The bubble in a small spirit level is hard to see against dark iron. We want a light background that also rests the glass parallel to its bore.

The vial is 7 mm in diameter and 30 mm long, in a 7.8 mm bore. Measure from the vial's middle and axis. A window above shows about 6 mm to each side of the middle, and its lower edge is 1.2 mm above the axis. Plaster fills the bore round both ends of the vial, from 10 mm out to 18 mm each side, and can hold your piece too. The glass must not touch metal, and there has to be free space above it so that one end can be eased up during setting. The bore is capped at its end, but oil and damp can get in at the window. Quantity: 4,000 a year.

White card does this for almost nothing: it is bright and soft against the glass. Oil or damp from the window could stain it, which is to be tested. A thickness of 0.4 mm fills the gap under the vial when the vial is on the bore's axis, and leaves 0.4 mm above for setting.

The card curls through 170°, just under half a turn. Its edges therefore end slightly below the vial's axis, out of the window, and the top of the glass stays clear.

It is 26 mm long, so each end runs 3 mm into the plaster and is held there, and the background covers all that the window shows. Flat, it is a plain rectangle about 11 × 26 mm, cut on a steel-rule die and then curled.

The part in CadQuery (millimetres):

```python
"""Vial backing. White card, curled under the vial."""

import math

import cadquery as cq

VIAL_BORE_D = 7.8
CARD_L, CARD_T, CARD_WRAP = 26, 0.4, 170  # the card is the vial's cradle

outer_r = VIAL_BORE_D / 2
inner_r = outer_r - CARD_T
half_wrap = math.radians(CARD_WRAP / 2)
sin_w, cos_w = math.sin(half_wrap), math.cos(half_wrap)

card = (
    cq.Workplane("XY", origin=(0, 0, -CARD_L / 2))
    .moveTo(-outer_r * sin_w, -outer_r * cos_w)
    .threePointArc((0, -outer_r), (outer_r * sin_w, -outer_r * cos_w))
    .lineTo(inner_r * sin_w, -inner_r * cos_w)
    .threePointArc((0, -inner_r), (-inner_r * sin_w, -inner_r * cos_w))
    .close()
    .extrude(CARD_L)
)

result = card
```
